- Holds one spot lamp on top of a robot's tilting camera housing, pointing where the camera looks.
- Datum: the housing's tilt axis, forward along its length. The housing is a 90 mm aluminium cylinder whose front is 78 mm forward.
- The lamp's axis runs parallel to the cylinder's, 65 mm from it. A second lamp lies beside it, 42 mm away, axis to axis.
- Lamp: sealed, 3 W, 34.9 mm across and 26 mm long, glued in. Its two leads come through the cylinder's wall 18 mm forward. They are 70 mm long from the lamp to the camera inside the cylinder, and the little that is spare has to be stowed.
- Rain, branches, knocks against door frames.
- Two on each of two cameras: 120 a year.

With its axis 65 mm out, a tube of 40 mm just touches the cylinder, and a weld along that line holds it. The neighbouring pod then stays 2 mm away.

I turn it from 6061 bar, the same metal as the housing, so that it welds and leads the lamp's 3 W away. The front is bored 35 mm for 28 mm of depth. The lamp drops in against a ledge and ends 2 mm inside the rim, which takes the knocks in its place.

Behind the ledge the bore narrows to 32 mm. That thickens the wall to 4 mm where the weld runs, and leaves 46 mm of depth for the spare lead. A 7 mm hole, 18 mm forward, faces the cylinder, so the leads never come outside.

The rear is closed by 8 mm of solid metal, chamfered 3 mm so that twigs slide off. Rain has two joints to try: the glued one round the lamp, and the gap round the wires' hole. The weld can't close that gap on both pods: with 2 mm between them, no torch reaches the inner side of the second. That one is welded along its outer side and round its rear end. So on both pods, once the leads are through, the 7 mm hole is filled round them with neutral-cure silicone, from inside the cylinder and through both walls, which shuts the gap where the two meet. The filling holds the leads fast, so their spare is pushed back into the pod first.

The model, in build123d:

```python
"""Lamp pod. z runs forward along the lamp's own axis, from level with the tilt axis; the housing's axis lies 65 mm away, toward -y."""

import functools
import math
from build123d import *

LEFT = (0, 1, 0)
CUT = Mode.SUBTRACT
CAMERA_X = (-60, 78)
LAMP_D = 40


def outline(*corners):
    """A closed sketch through corners (u, v) or (u, v, radius)."""
    runs = []
    for before, corner, after in zip(corners[-1:] + corners[:-1], corners, corners[1:] + corners[:1]):
        p, radius = Vector(*corner[:2]), corner[2] if len(corner) > 2 else 0
        a, b = (Vector(*before[:2]) - p).normalized(), (Vector(*after[:2]) - p).normalized()
        half = math.radians(a.get_angle(b)) / 2
        runs.append([p + a * (radius / math.tan(half)), p + (a + b).normalized() * (radius / math.sin(half) - radius), p + b * (radius / math.tan(half))] if radius else [p])
    with BuildSketch(mode=Mode.PRIVATE) as sketch:
        with BuildLine():
            for run, following in zip(runs, runs[1:] + runs[:1]):
                if len(run) == 3:
                    ThreePointArc(*run)
                if (following[0] - run[-1]).length > 1e-6:
                    Line(run[-1], following[0])
        make_face()
    return sketch.sketch


def discs(d, *centres):
    with BuildSketch(mode=Mode.PRIVATE) as sketch:
        with Locations(*centres or [(0, 0)]):
            Circle(d / 2)
    return sketch.sketch


def across(sketch, y0, y1, mode=Mode.ADD):
    """Extrudes a sketch in (x, z) from y0 to y1."""
    extrude(Plane.XZ.offset(-y0) * sketch, y1 - y0, dir=LEFT, mode=mode)


def half_section(*rows):
    """A sketch through rows (diameter, z) or (diameter, z, chamfer), to be revolved about z."""
    points = []
    for before, row, after in zip(rows[-1:] + rows[:-1], rows, rows[1:] + rows[:1]):
        p = Vector(row[0] / 2, row[1])
        points += [p + (Vector(n[0] / 2, n[1]) - p).normalized() * row[2] for n in (before, after)] if len(row) > 2 else [p]
    return Plane.XZ * outline(*[(p.X, p.Y) for p in points])


def turned(*rows, at=Location(), mode=Mode.ADD):
    """Revolves a half section about the z axis of a frame."""
    revolve(at * half_section(*rows), Axis(at), mode=mode)


@functools.cache
def make_lamp_pod():
    with BuildPart() as pod:
        turned((0, -4), (LAMP_D, -4, 3), (LAMP_D, CAMERA_X[1], 0.5), (35, CAMERA_X[1]), (35, CAMERA_X[1] - 28), (32, CAMERA_X[1] - 28), (32, 4), (0, 4))
        across(discs(7, (0, 18)), -LAMP_D, 0, CUT)  # for the leads; filled round them with silicone once they are through
    return pod.part


result = make_lamp_pod()
```
